The rotor of a servo motor needs an end piece at each end of its core. It keeps the magnets in place endways and offers metal that can be drilled away for balance.

- Shaft: steel, seat 34 mm, fitted hot. The front piece fills the 5 mm between a 38 mm shaft shoulder and the core.
- Core 80 mm across, covered by magnets to 86 mm.
- A glass band is wound over the magnets and runs 2 mm onto each end piece, so it needs a level surface there.
- The finished rotor passes through an 88 mm stator bore.
- It must not carry flux from one magnet to the next.
- 5,000 rpm, up to 120 °C. The same piece serves both ends: 6,000 a year.

Steel would short the magnets at their ends, so the plate must be non-magnetic. Brass is also heavy, which makes a small drilling count: a hole 5 mm wide and 3 mm deep at 38 mm radius shifts the balance by 19 g mm.

It is a plain ring, 86 mm across to match the magnets, so the band runs over it without a step. The 5 mm thickness fills the space before the shaft's shoulder.

The bore is 33.92 mm, 0.08 mm under the seat. Brass expands more than steel; at 120 °C that costs about 0.03 mm, and 0.05 mm of grip remains. Heated to 200 °C, the bore opens by 0.12 mm and drops over the shaft.

It is turned from tube, parted off and faced. All edges have a 0.5 mm chamfer, so either face can point to the core.

The model, in CadQuery:

```python
"""Balancing plate."""

import cadquery as cq

LEAD_IN = 0.5
CORE_D, CORE_SEAT = 80, 34
MAGNET_T = 3
BALANCE_T, BALANCE_FIT = 5, 0.08  # shrunk on
ROTOR_D = CORE_D + 2 * MAGNET_T

result = (
    cq.Workplane("XY")
    .circle(ROTOR_D / 2)
    .circle((CORE_SEAT - BALANCE_FIT) / 2)
    .extrude(BALANCE_T)
    .faces("<Z or >Z")
    .edges()
    .chamfer(LEAD_IN)
)
```
